- Carries one gearmotor and its drive wheel on a small tracked robot, standing between deck and bottom plate, 24 mm apart.
- Datum: motor shaft axis, at mid-height; distances run forward.
- Gearmotor: two M3 through-screws at 20.5 mm, 8.75 above and below the axis. A 3 mm spacer lies between gearbox and plate, and takes the gearbox's peg, 4 mm across and 2 mm long, at 11 mm.
- Deck and bottom plate: slots 3.1 mm wide, 5.2 long, at 33, 20.5 and 0.5 mm. The deck alone has M3 screw holes at 27 and 7 mm.
- Behind the shaft, another plate's face stands at 13.5 mm.
- Loads: 0.115 N m of motor reaction; up to 9 N of track pull, 34 mm outboard of the plate.
- Dry indoor use, with low mass wanted.
- Yearly need: 2,000.

The track's pull tries to twist the plate about a vertical line: 9 N × 34 mm = 0.31 N m. Tabs resist it best when far apart, so the outer ones stand 32.5 mm apart, top and bottom. Each then takes about 4.7 N. The plate is laser-cut from 3 mm plywood, 49 mm long.

The motor's reaction puts 115 / 17.5 = 6.6 N on each screw. Those holes lie only 1.65 mm from the long edges, so the middle tabs stand right over them and add 3 mm of wood.

Two T-slots in the top edge hold M3 nuts for the deck's screws. The bottom edge has tabs only. A 9 × 14 mm window near the shaft saves weight and stays clear of the screws. There is also a 4.4 mm hole 11 mm ahead of the shaft, in line with the gearbox's peg. The peg ends inside the spacer, so this plate would work without the hole.

The model, in OpenSCAD:

```openscad
// Motor plate. x runs backward and y up; the shaft axis, the brief's datum, is at x = AXLE_X, y = 0.

$fn = 96;
eps = 0.01;

T = 3;  // sanded laser plywood, bought to 2.85-3.05
CLEAR = 3.2;
TAB_LEAD = 0.8;
NUT_AF = 5.5;
NUT_H = 2.4;
// T-slot, from the edge; the nut is pressed in by its flats and stays
NUT_AT = 3;
NUT_POCKET = [NUT_AF - 0.1, NUT_H + 0.2];
T_SLOT_DEPTH = 8;
AXLE_X = 57.5;
WALL_H = 24;
MOTOR_PLATE_X = [20, 69];
MOTOR_TABS = [[24.5, 5], [37, 5], [57, 5]];
MOTOR_SCREW_X = [30.5, 50.5];
MOTOR_WINDOW = [[56, 65], [-7, 7]];
MOTOR_HOLES = [[-20.5, -8.75], [-20.5, 8.75]];
MOTOR_PEG = -11;


module panel(xs, ys, corner = 0) {
    offset(r = corner) offset(delta = -corner)
        translate([xs[0], ys[0]])
            square([xs[1] - xs[0], ys[1] - ys[0]]);
}

module holes(points, d) {
    for (p = points)
        translate(p) circle(d = d);
}

// Tabs, given as [place, length], that point up from the line y = edge.
module tab_row(tabs, edge) {
    for (tab = tabs)
        translate([tab[0], edge])
            polygon([
                [-tab[1] / 2, -eps],
                [tab[1] / 2, -eps],
                [tab[1] / 2, T - TAB_LEAD],
                [tab[1] / 2 - TAB_LEAD, T],
                [-tab[1] / 2 + TAB_LEAD, T],
                [-tab[1] / 2, T - TAB_LEAD]
            ]);
}

// Channel and pocket for an M3 screw and its ISO 4032 nut, from a point on an edge.
module t_slot(x, y, inward) {
    translate([x, y]) rotate(inward) {
        translate([-eps, -CLEAR / 2])
            square([T_SLOT_DEPTH + eps, CLEAR]);
        translate([NUT_AT, -NUT_POCKET[0] / 2])
            square([NUT_POCKET[1], NUT_POCKET[0]]);
    }
}

module wall(xs, tabs) {
    panel(xs, [-WALL_H / 2, WALL_H / 2]);
    for (side = [0, 1])
        mirror([0, side]) tab_row(tabs, WALL_H / 2);
}

module motor_holes() {
    translate([AXLE_X, 0]) {
        holes(MOTOR_HOLES, CLEAR);
        holes([[MOTOR_PEG, 0]], 4.4);
    }
    panel(MOTOR_WINDOW[0], MOTOR_WINDOW[1], 3);
}


linear_extrude(height = T)
    difference() {
        wall(MOTOR_PLATE_X, MOTOR_TABS);
        motor_holes();
        for (x = MOTOR_SCREW_X)
            t_slot(x, WALL_H / 2, -90);
    }
```
